A rack slides between two 3 mm aluminium plates. At two of the plates' corners something has to hold them apart; that is this part. We use 800 a year.

The plated rack is 9.98 to 10.02 mm wide and should have 0.05 to 0.15 mm of play. Each plate has a 3.1 mm hole on the part's axis, and an M3 × 6 cap screw comes through it from outside. The screws are tightened to 0.6 N m, about 1,000 N of pull. The plates (5052-H32, yield about 195 MPa) must not be dented, since that would close the gap. The axis is 3.5 mm from the plate's edge, and the part should not stand out past it.

Length is what matters here. The widest rack plus 0.05 mm makes 10.07 mm, the narrowest plus 0.15 mm makes 10.13 mm, so the spacer is 10.1 ± 0.03 mm long. A lathe holds that easily in free-cutting steel, which is blackened against rust.

The outside is 5 mm. With 0.2 mm chamfers and the plate's 3.1 mm hole, 9.1 mm² of face remains, and 1000 N / 9.1 mm² = 110 MPa stays well below the plate's yield. It also ends 1 mm inside the plate's edge.

The M3 thread runs right through. Each screw reaches 3 mm in, so the two never meet, and the part has no wrong way round.

The model, in CadQuery:

```python
"""Spacer."""

import cadquery as cq

RACK_W = 10
GAP = RACK_W + 0.1
SPACER_D = 5

spacer = (
    cq.Workplane("XY")
    .circle(SPACER_D / 2)
    .extrude(GAP)
    .edges("%CIRCLE")
    .chamfer(0.2)
    .faces(">Z")
    .workplane(origin=(0, 0, GAP))
    .hole(3)
)

result = spacer
```
